Each free roller of a mecanum wheel turns on one of these, and with 48 in a robot we need 2,880 a year. So it has to be simple.

The part stands still between two steel fingers, 3 mm thick, whose inner faces are 98 mm apart. Each finger has a 5.5 mm hole on the part's axis. Two 688 bearings, 8 mm bore and 5 mm wide, sit between 42.9 and 47.9 mm from the part's middle, and a 1 mm shim with an 8.1 mm bore follows each. Between the bearings, the roller's core has a 14 mm bore.

When the wheel rolls onto a roller's end, one bearing takes nearly all of the load, up to 520 N in a bump. Drive thrust along the axis reaches 290 N. Floors are washed, and the bearings must slide on by hand.

Because the bearings sit right beside the fingers, the load has a lever of only 3.6 mm: 520 N × 3.6 mm = 1,870 N·mm. Even where the thread weakens the 8 mm bar, that is 44 MPa. Strength is no issue, so I choose for rust and machining: 303 stainless, which cuts freely and stands wet floors.

The part is a plain bar, 98 mm long, without shoulders, since the shims pass the thrust to the fingers. Each end has a blind 4.2 mm hole, the tapping size for M5, 15 mm deep and tapped 12 mm deep. A single hole right through would miss the call for a simple part: it would be 98 mm long, 23 times its width, and take a gun drill or slow pecking in stainless steel. A common drill makes the blind holes, and they leave 3 mm for the tap's tip. A spiral-flute tap lifts the chips out. An M5 × 12 screw through the 3 mm finger gets 9 mm of thread.

After tapping, the outside is ground centreless over its whole length. That suits thousands of plain bars and gives both bearings the same fit. A 688's bore may be as small as 7.992 mm, so a full 8 mm could stick. The bar is therefore ground to between 7.982 and 7.991 mm (the model shows the nominal 8 mm), and both bearings slide on by hand. Chamfers of 0.3 mm start them.

The model, in FreeCAD:

```python
"""Roller axle."""

import FreeCAD as App
import Part
from FreeCAD import Vector

PITCH = {3: 0.5, 4: 0.7, 5: 0.8, 6: 1, 8: 1.25, 10: 1.5}
BEARINGS = {"6004": (20, 42, 12), "6001": (12, 28, 8), "6902": (15, 28, 7), "688": (8, 16, 5)}
EASE = 0.3
ROLLER_SPAN = 98
ROLLER_TAP = 12
ROLLER_PILOT = 15  # at full width; the drill's point is not drawn


def drill(part, d, z, depth):
    """Round hole that reaches the given depth to each side of the height z, in the given part."""
    return part.cut(Part.makeCylinder(d / 2, 2 * depth, Vector(0, 0, z - depth)))


axle = Part.makeCylinder(BEARINGS["688"][0] / 2, ROLLER_SPAN, Vector(0, 0, -ROLLER_SPAN / 2))
axle = axle.makeChamfer(EASE, [e for e in axle.Edges if isinstance(e.Curve, Part.Circle)])
for end in (-1, 1):
    face = end * ROLLER_SPAN / 2
    axle = drill(axle, 5 - PITCH[5], face, ROLLER_PILOT)
    axle = drill(axle, 5, face, ROLLER_TAP)

result = axle
Part.show(result)
```
